We need the large gear of a right-angle drive in a toy car. Its axle is level; the motor's shaft comes down from above and the two axes cross. That crossing is the datum.

The pinion has 8 teeth of module 0.5, 20°, with a profile shift of 0.3. Its tip radius is 2.65 mm and its root radius 1.55 mm. It occupies 7 to 12 mm above the axle. The ratio is 5.

The axle is plain 2 mm steel. Chassis rails stand 10.5 mm either side of the datum, and a loose 3.7 mm bearing sleeve comes through each and ends 10.35 mm from it. The floor is 17.5 mm below the axle, and 5 mm of that must stay free.

At stall the gear passes 8 N mm. A child pushes it onto the axle with 80 N at most, and nobody will adjust the mesh. 30,000 a year, run dry.

Since nobody sets the mesh, the gear has to place itself. Its hub is 20.7 mm long, so it meets the sleeves at both ends and leaves 0.15 mm to each rail. The teeth leave 0.25 mm at the pinion's root and 0.3 mm at its tip, so the gear can wander that far without wedging.

Five times 8 gives 40 teeth, at radii of 9.6 to 10.9 mm, inside the pinion's length. The rim ends at 11 mm and stays 6.5 mm off the floor. Each tooth changes section along its length, because the pinion's rolling radius there is the gear's radius divided by 5.

Moulded acetal runs dry and makes such teeth at no extra cost. The 5.5 mm hub grips the axle only on a 1.2 mm land of 1.95 mm in its middle. At the nominal fit that is 42 MPa x 7.5 mm² x 0.2 = 63 N to push on, and it slips at 63 N mm.

The part in build123d (millimetres):

```python
"""Crown gear. Heights count from the motor's axis: the teeth point to -z."""

from math import acos, cos, pi, radians, tan
from build123d import *

PRESS_BORE, GUIDE_BORE = 1.95, 2.05  # wheels and gears grip on a short land, so that a hand can push them on; the rest of the bore keeps them square
GUIDE_L, LAND_RAMP = 6.0, 0.2
LEAD_IN = 0.3
RAIL_Y = 10.5  # inner face
MODULE, PRESSURE_ANGLE, PINION_TEETH, CROWN_TEETH = 0.5, 20.0, 8, 40
RATIO = CROWN_TEETH / PINION_TEETH
SHIFT, BACKLASH = 0.3, 0.3  # the teeth run free with the crown gear 0.25 nearer to the pinion or further from it
PINION_R = MODULE * PINION_TEETH / 2
PINION_BASE_R = PINION_R * cos(radians(PRESSURE_ANGLE))
CROWN_IN_R, CROWN_OUT_R = 9.6, 10.9
CROWN_TIP, CROWN_ROOT, CROWN_WEB, CROWN_BACK = 1.8, 2.95, 3.3, 4.3  # from the motor's axis
CROWN_MARGIN, CROWN_HUB_D, CROWN_LAND = 0.1, 5.5, 1.2
THRUST_GAP = 0.15  # the hub reaches this near to both rails, which butt on the motor's seat: that sets the mesh
CROWN_HUB_END = RAIL_Y - THRUST_GAP
ROOT_FILLET = 0.5  # of hubs and bosses
DRAFT = 1.0


def corners(sketch, *points):
    """The sketch's vertices nearest to these points."""
    return [sketch.sketch_local.vertices().sort_by_distance((*point, 0))[0] for point in points]


def gripping_bore(mouth, land_from, land_to):
    """A bore's section, from its mouth up: a lead-in, the guide, and the land that grips the shaft. Further than GUIDE_L from the land it has draft."""
    guide, land, ramp = GUIDE_BORE / 2, PRESS_BORE / 2, land_from - LAND_RAMP
    drafted = max(ramp - GUIDE_L - LEAD_IN - mouth, 0)
    wide = guide + drafted * tan(radians(DRAFT))
    entry = [(wide + LEAD_IN, mouth), (wide, mouth + LEAD_IN)] + [(guide, ramp - GUIDE_L)] * (drafted > 0)
    with BuildSketch(mode=Mode.PRIVATE) as bore:
        Polygon((0, mouth), *entry, (guide, ramp), (land, land_from), (land, land_to), (0, land_to), align=None)
    return bore.sketch


def pinion_half_angle(r):
    """Half of the angle that a pinion tooth spans at radius r, in radians."""
    pressure, here = radians(PRESSURE_ANGLE), acos(min(PINION_BASE_R / r, 1))
    return (pi / 2 + 2 * SHIFT * tan(pressure)) / PINION_TEETH + (tan(pressure) - pressure) - (tan(here) - here)


def crown_tooth_section(r):
    """At radius r a crown tooth is the rack that rolls on the pinion's circle of r / RATIO."""
    rolling = r / RATIO
    slope = tan(acos(PINION_BASE_R / rolling))
    half = rolling * (pi / PINION_TEETH - pinion_half_angle(rolling)) - BACKLASH / 2
    tip, root = half + (CROWN_TIP - rolling) * slope, half + (CROWN_ROOT - rolling) * slope
    return [(-tip, CROWN_TIP), (tip, CROWN_TIP), (root, CROWN_ROOT), (-root, CROWN_ROOT)]


rim_in, rim_out = CROWN_IN_R - CROWN_MARGIN, CROWN_OUT_R + CROWN_MARGIN
hub_r, lean = CROWN_HUB_D / 2, tan(radians(DRAFT / 2))
hub_roots = [(hub_r + (CROWN_HUB_END + CROWN_WEB) * lean, CROWN_WEB), (hub_r + (CROWN_HUB_END - CROWN_BACK) * lean, CROWN_BACK)]
with BuildPart() as gear:
    with BuildSketch(Plane.XZ) as section:
        Polygon((0, -CROWN_HUB_END), (hub_r, -CROWN_HUB_END), hub_roots[0], (rim_in + CROWN_ROOT - CROWN_WEB, CROWN_WEB), (rim_in, CROWN_ROOT), (rim_out, CROWN_ROOT),
                (rim_out, CROWN_BACK), hub_roots[1], (hub_r, CROWN_HUB_END), (0, CROWN_HUB_END), align=None)
        fillet(corners(section, *hub_roots), ROOT_FILLET)
        half_bore = gripping_bore(-CROWN_HUB_END, -CROWN_LAND / 2, 0)
        add([half_bore, half_bore.mirror(Plane.XZ)], mode=Mode.SUBTRACT)
    revolve(axis=Axis.Z)
    with BuildPart(mode=Mode.PRIVATE) as tooth:
        for r in (CROWN_IN_R, (CROWN_IN_R + CROWN_OUT_R) / 2, CROWN_OUT_R):
            with BuildSketch(Plane.YZ.offset(r)):
                Polygon(*crown_tooth_section(r), align=None)
        loft()
    with PolarLocations(0, CROWN_TEETH):
        add(tooth.part)

result = gear.part
```
